Two parallel links carry the brush deck of a floor scrubber and keep it level as it rises and falls. Each swings on an 8 mm pin at its front and holds the deck by another 90 mm behind; the parts beside both pins have inner faces 106 mm apart. The link swings from 9.6 degrees up to 12.8 degrees down. An actuator lifts one of the links by an 8 mm cross pin that moves straight up and down, 68 mm behind the front pin, on a 16 mm rod in the middle. The deck and its springs pull down with 190 N at the rear pin. A plate lies 33 mm above the upper link's front pin. Water and detergent splash about, and 2,000 links are needed a year.

Both sides of the deck must move together, so I join two arms by a web and bend the whole from one laser-cut blank of 3 mm mild steel. It is zinc plated against splashes.

The arms are 22 mm high with round ends. The four 10 mm seats for plain bushes are reamed after bending, which brings left and right into line. The link is 103.6 mm wide, so each side has 1.2 mm for a 1 mm bush flange and a little play.

The lift pin moves straight while the arm swings, so its hole is a slot, 12.2 by 8.2 mm. There the load bends the link by 190 N × 22 mm = 4.2 N m. Shared by two arms, that is about 9 MPa at the slot.

The web spans 14 to 50 mm behind the front pin. It ends 10 mm ahead of the actuator's rod, and with the link fully raised it stays about 8 mm below the plate.

CAD program (CadQuery, mm):

```python
"""Link. Two link arms and the web that ties them; its origin is the front pivot."""

import cadquery as cq

PLATE = 3
BUSH_D = 10
SIDE_PLAY = 1.2
CRADLE_X = 56  # outer face of everything that carries a long pin
LINK_L = 90
LINK_Y = -302
LINK_R = 11
LINK_WEB = (14, 50)
BRUSH_RAM_Y = -234
LIFT_PIN_D = 8

SIDES = (1, -1)

LINK_HALF = CRADLE_X - PLATE - SIDE_PLAY

top = LINK_R + 2 * PLATE
flat = LINK_HALF - 2 * PLATE  # the web is flat as far as this, then bends down

# The web, with a square bend of inner radius PLATE down to each arm
link = (
    cq.Workplane("XZ", origin=(0, LINK_WEB[1], 0))
    .moveTo(-LINK_HALF, LINK_R)
    .radiusArc((-flat, top), 2 * PLATE)
    .lineTo(flat, top)
    .radiusArc((LINK_HALF, LINK_R), 2 * PLATE)
    .lineTo(LINK_HALF - PLATE, LINK_R)
    .radiusArc((flat, top - PLATE), -PLATE)
    .lineTo(-flat, top - PLATE)
    .radiusArc((PLATE - LINK_HALF, LINK_R), -PLATE)
    .close()
    .extrude(LINK_WEB[1] - LINK_WEB[0])
)

# The arms, each with two bush holes and a slot for the lift pin
for side in SIDES:
    arm = (
        cq.Workplane("YZ", origin=(side * LINK_HALF, 0, 0))
        .moveTo(LINK_L / 2, 0)
        .slot2D(LINK_L + 2 * LINK_R, 2 * LINK_R)
        .moveTo(BRUSH_RAM_Y - LINK_Y + 1, 0)
        .slot2D(4 + LIFT_PIN_D + 0.2, LIFT_PIN_D + 0.2)
        .pushPoints([(0, 0), (LINK_L, 0)])
        .circle(BUSH_D / 2)
        .extrude(-side * PLATE)
    )
    link = link.union(arm)

result = link
```
